This axle takes torque from a reducer at one end, turns a wheel, and passes torque on to a chain and a brake at the other. It works outdoors in ice and water. 100 a year.

Places are along the axis from the wheel's middle, plus toward the chain.

- Wheel hub: bore 15.02, from -26.9 to 26.5, key 5 x 5 x 36 at 0. The axle stops it at 26.5.
- Bearings 15 x 24 x 5: at -32 to -27, fixed in the frame, and at 28 to 33, which leaves with the axle.
- Reducer: double-D bore 12, 9 across flats, -43 to -35.6.
- Lip seals for a 12 shaft: -35.3 to -32.3 and 61 to 64.
- Sprocket: bore 12, 39 to 56, key 4 x 4 x 16 at 50. Chain pull 490 N at 54.6.
- Brake: the same double-D, 66 to 91, flats parallel to the reducer's. An encoder magnet is bonded to the end at 91.5.
- Torque 5 N m, peak 10.
- The axle draws out toward plus while the hub stays.

The axle must leave toward the chain side, so nothing on the minus side may be thicker than the hub's bore. One collar, 17.8 across from 26.5 to 28, stops the hub on one face and the far bearing on the other.

The near bearing and the hub slide on 14.98. The far bearing is a light press on 15.01, and the shaft beyond it is 0.2 thinner so the ring passes freely to its seat.

Both ends step down to 12. The flats start at -35.5 and 65, so the seal lips run on full rounds. At the start of the sprocket's keyway, taken as a 9.5 round, the chain bends the shaft with 490 × 12.6 = 6.2 N m, or 73 MPa, with 59 MPa of torsion. Across the flats, even a 9 mm round would see only 70 MPa. Stainless 303, which yields near 240, is enough, needs no coating on its fits and turns well.

Both bearing seats are turned in one chucking to run true. Keyways and flats are milled.

The part in CadQuery (millimetres):

```python
"""Rear axle."""

import cadquery as cq

OUTER = 35
SIDE_T = 8
INNER = OUTER - SIDE_T
SPROCKET_Y = (39, 56)
AXLE_D, AXLE_SHOULDER_D, AXLE_SHOULDER_Y, STUB_D, STUB_FLAT, STUB_ENDS = 15, 17.8, 26.5, 12, 4.5, (-43, 91.5)
FAR_BEARING_Y = 28
WHEEL_KEY, SPROCKET_KEY = (5, 36, 0, 4.5, 9.8), (4, 16, 50, 3.5, 7.8)  # DIN 6885 A: wide, long, middle, floor in the axle, top in the hub
BRAKE_Y = 66
BEARINGS = {"6802": (15, 24, 5), "6801": (12, 21, 5), "6800": (10, 19, 5), "6903": (17, 30, 7), "688": (8, 16, 5), "625": (5, 16, 5)}
LIGHT_PRESS = 0.01
SLIP = 0.01
SIDES = (-1, 1)


def flats(flat, z0, z1):
    """The stock to mill away for two flats, toward -X and +X."""
    return (
        cq.Workplane("XY", origin=(0, 0, z0))
        .pushPoints([(side * (flat + 5), 0) for side in SIDES])
        .rect(10, 20)
        .extrude(z1 - z0)
    )


def keyway(key):
    wide, long, middle, floor, _ = key
    return cq.Workplane("YZ", origin=(floor, 0, middle)).slot2D(long, wide, 90).extrude(wide)


near_end, far_end = STUB_ENDS

width = BEARINGS["6802"][2]
shank, seat, stub, near, far = AXLE_D / 2 - SLIP, (AXLE_D + LIGHT_PRESS) / 2, STUB_D / 2 - 0.01, -INNER - width, FAR_BEARING_Y + width

# half section: (radius, z), with the end chamfers drawn in
profile = [
    (0, near_end),
    (stub - 0.5, near_end),
    (stub, near_end + 0.5),
    (stub, near),
    (shank - 1, near),
    (shank, near + 1),
    (shank, AXLE_SHOULDER_Y),
    (AXLE_SHOULDER_D / 2, AXLE_SHOULDER_Y),
    (AXLE_SHOULDER_D / 2, FAR_BEARING_Y),
    (seat, FAR_BEARING_Y),
    (seat, far),
    (seat - 0.1, far + 0.5),
    (seat - 0.1, SPROCKET_Y[0] - 0.3),
    (seat - 0.4, SPROCKET_Y[0]),
    (stub, SPROCKET_Y[0]),
    (stub, far_end - 0.5),
    (stub - 0.5, far_end),
    (0, far_end),
]
shaft = cq.Workplane("XZ").polyline(profile).close().revolve(360, (0, 0, 0), (0, 1, 0))

for key in (WHEEL_KEY, SPROCKET_KEY):
    shaft = shaft.cut(keyway(key))

shaft = shaft.cut(flats(STUB_FLAT, near_end, -OUTER - 0.5))
shaft = shaft.cut(flats(STUB_FLAT, BRAKE_Y - 1, far_end))

result = shaft
```
